This is the rear wall of a machine's electrical cabinet, and an electrician has to reach a 530 mm square mounting panel through it. The cabinet is 560 mm wide outside with 2 mm side walls, its floor is 3 mm thick, and the walls end 580 mm above the floor's underside, under a roof that laps down to 565 mm. A screwed-on door, 552 by 540 mm and about 5 kg with its fan and filters, covers the opening, centred 288 mm up, with six M4 screws at 268 mm to each side and at mid-height and 240 mm above and below; 120 a year, in a dusty shed.

The wall is there to frame the door, so I open it as far as the door's screws allow. The opening is 516 by 510 mm, which leaves strips 20 mm wide at the sides with the screws close to their middle. The door laps the opening by 18 mm at the sides and 15 mm above and below, as a barrier to dust.

It is a flat, laser-cut blank of 2 mm DC01, 556 mm wide so that it drops between the side walls, and is welded to them and to the floor. Those welds stiffen the narrow strips, so they need no folds. The opening's corners have a 10 mm radius.

Two millimetres of sheet hold fewer than three turns of an M4 thread, too few for a door that comes off often. The six holes are therefore 5.4 mm, for self-clinching nuts.

CAD program (FreeCAD, mm):

```python
"""Console back."""

import FreeCAD as App
import Part
from FreeCAD import Vector


def pm(half, centre=0):
    return (centre - half, centre + half)


CLINCH_SHANK = 5.4  # of a self-clinching nut M4
COVER_T = 2
CONSOLE_W = 560
CONSOLE_BACK = -280
CONSOLE_WALL_TOP = 580
FLOOR_T = 3
DOOR_AT = Vector(CONSOLE_BACK, CONSOLE_W / 2, 288)
DOOR_SCREW_LENGTH = 6
DOOR_SCREWS = [DOOR_AT + Vector(-COVER_T, y, z) for y in pm(268) for z in (-240, 0, 240)]


def block(xs, ys, zs):
    return Part.makeBox(xs[1] - xs[0], ys[1] - ys[0], zs[1] - zs[0], Vector(xs[0], ys[0], zs[0]))


def clinched(places, length):
    """Holes for self-clinching nuts."""
    return [Part.makeCylinder(CLINCH_SHANK / 2, length, place, Vector(1, 0, 0)) for place in places]


CONSOLE_YS = (COVER_T, CONSOLE_W - COVER_T)


def make_console_back():
    xs = (CONSOLE_BACK, CONSOLE_BACK + COVER_T)
    back = block(xs, CONSOLE_YS, (FLOOR_T, CONSOLE_WALL_TOP))
    opening = block(xs, pm(258, CONSOLE_W / 2), pm(255, DOOR_AT.z))
    corners = [e for e in opening.Edges if abs(e.Length - COVER_T) < 0.001]
    opening = opening.makeFillet(10, corners)
    return back.cut([opening] + clinched(DOOR_SCREWS, DOOR_SCREW_LENGTH))


result = make_console_back()
Part.show(result)
```
